- Separates a toy drone's battery from the circuit board and wires above it, and supports that board.
- Origin at the body centre, x forward, heights above the floor.
- Stands on four posts at (±15.6, ±14.7), height 53, each 3.2 across with a spigot 2.2 across and 0.8 high.
- Circuit board: underside at height 59, held by 1.4 mm screws that run down into the posts.
- Battery: 25 wide, top at height 52.3, pushed in from the rear by hand; the bay's mouth is at x = -37.5.
- Battery socket: 7.4 x 4.2 and 9 long, lying along x with its axis at y = -10, height 57.3, and its front end at x = -25. It must not move forward when the plug is pushed in, yet must pull out rearward on its leads.
- Every gram counts. Yearly need: 100,000.

A 1 mm plate does the separating, and its underside is kept flat because the cell slides along it. The rear edge turns up 1.3 mm over the last 4.5 mm, so a cell that enters high is led down instead of catching.

Four collars rise from the plate to height 59 and carry the board. Their lower ends fit over the posts' spigots, so the board's screws clamp board, roof and posts in one go.

The socket lies in an open pocket 7.7 mm wide, on a rib that sets its height. A wall at the front end takes the push of the plug; the rear stays open, so the socket can be drawn out.

Four windows take out weight where neither cell nor socket needs the plate. ABS suits a lightly loaded moulding like this, and all ribs and collars draw upward without a slide.

CAD program (FreeCAD, mm):

```python
"""Bay roof."""

import math
import FreeCAD as App
import Part
from FreeCAD import Vector

CORNERS = [(1, -1), (1, 1), (-1, 1), (-1, -1)]
PLAY = 0.1
CLEAR_D = 1.6
BOSS_D = 3.2
ROOF_Z, ROOF_T, ROOF_REAR, ROOF_FLARE, ROOF_SPIGOT = 53, 1, -35.5, (4.5, 1.3), (2.2, 0.8)
ROOF_WINDOWS = [(-29.5, -19, -3.5, 11.5), (-16.5, -12, -11.5, 11.5), (-9.5, -5, -11.5, 11.5), (-2.5, 13, -11.5, 11.5)]
BOARD_Z = 59
BOARD_POST = (15.6, 14.7)
BATTERY_SOCKET = (7.4, 4.2, 9, 12)
BATTERY_SOCKET_AT = (-25, -10, 57.3)


def tan(degrees):
    return math.tan(math.radians(degrees))


def post(x, y, root, tip, d, draft=0.0):
    """A boss or core pin along z: d across at its tip, wider toward its root by the draft."""
    at, along, length = Vector(x, y, root), Vector(0, 0, tip - root), abs(tip - root)
    if draft:
        return Part.makeCone(d / 2 + length * tan(draft), d / 2, length, at, along)
    return Part.makeCylinder(d / 2, length, at, along)


def pad(x0, x1, y0, y1, root, tip, draft=1.0):
    """A rib or window along z: of these sizes at its tip, wider toward its root by the draft."""
    grow = abs(tip - root) * tan(draft)
    (x0, x1), (y0, y1) = sorted((x0, x1)), sorted((y0, y1))
    wires = []
    for z, g in ((root, grow), (tip, 0)):
        points = [Vector(x0 - g, y0 - g, z), Vector(x1 + g, y0 - g, z), Vector(x1 + g, y1 + g, z), Vector(x0 - g, y1 + g, z)]
        wires.append(Part.makePolygon(points + points[:1]))
    return Part.makeLoft(wires, True, True)


def roof_plate(low, high, half):
    """A layer between these heights over the roof's underside, which turns up at the mouth to lead the cell in."""
    line = [(ROOF_REAR, ROOF_Z + ROOF_FLARE[1]), (ROOF_REAR + ROOF_FLARE[0], ROOF_Z), (BOARD_POST[0], ROOF_Z)]
    points = [Vector(x, -half, z + low) for x, z in line] + [Vector(x, -half, z + high) for x, z in line[::-1]]
    return Part.Face(Part.makePolygon(points + points[:1])).extrude(Vector(0, 2 * half, 0))


def roof_window(x0, x1, y0, y1):
    box = Part.makeBox(x1 - x0, y1 - y0, ROOF_T, Vector(x0, y0, ROOF_Z))
    return box.makeFillet(2, [e for e in box.Edges if e.BoundBox.ZLength > ROOF_T / 2])


def make_bay_roof():
    """Keeps the cell down and away from board and wires, carries the board, and has a pocket that backs the battery's socket."""
    (stop_x, middle, axis), width, top = BATTERY_SOCKET_AT, BATTERY_SOCKET[0] / 2 + 0.15, ROOF_Z + ROOF_T
    corners = [(sx * BOARD_POST[0], sy * BOARD_POST[1]) for sx, sy in CORNERS]
    bed, rear, root = axis - BATTERY_SOCKET[1] / 2, ROOF_REAR + ROOF_FLARE[0], ROOF_Z + ROOF_T / 2
    edge = -middle + width + ROOF_T
    roof = roof_plate(0, ROOF_T, edge + PLAY)
    bosses = [post(x, y, ROOF_Z, top, BOSS_D + 1.4) for x, y in corners]
    bosses += [post(x, y, top, BOARD_Z, CLEAR_D + 2 * ROOF_T, 0.6) for x, y in corners]
    roof = roof.multiFuse(bosses).removeSplitter()
    # The ribs along the overhang; the right one and its neighbour are the pocket's walls
    ribs = [pad(rear, -BOARD_POST[0], side * (edge - ROOF_T), side * edge, root, high, 0.6) for side, high in ((1, bed + 0.5), (-1, axis))]
    ribs.append(pad(rear, stop_x + ROOF_T + PLAY, middle + width, middle + width + ROOF_T, root, axis, 0.6))
    ribs.append(pad(stop_x + 0.02, stop_x + ROOF_T + 0.02, middle - width - ROOF_T / 2, middle + width + ROOF_T / 2, root, bed + 1.2, 0.6))
    ribs.append(pad(rear, stop_x + ROOF_T / 2, middle - ROOF_T / 2, middle + ROOF_T / 2, root, bed, 0.6))
    for rib in ribs:
        roof = roof.fuse(rib)
    roof = roof.removeSplitter()
    for x, y in corners:
        pin = post(x, y, ROOF_Z, BOARD_Z, CLEAR_D, 0.6)
        spigot = post(x, y, ROOF_Z, ROOF_Z + ROOF_SPIGOT[1] + PLAY, ROOF_SPIGOT[0] + PLAY, 12)
        roof = roof.cut(pin.fuse(spigot))
    for window in ROOF_WINDOWS:
        roof = roof.cut(roof_window(*window))
    return roof.removeSplitter()


result = make_bay_roof()
Part.show(result)
```
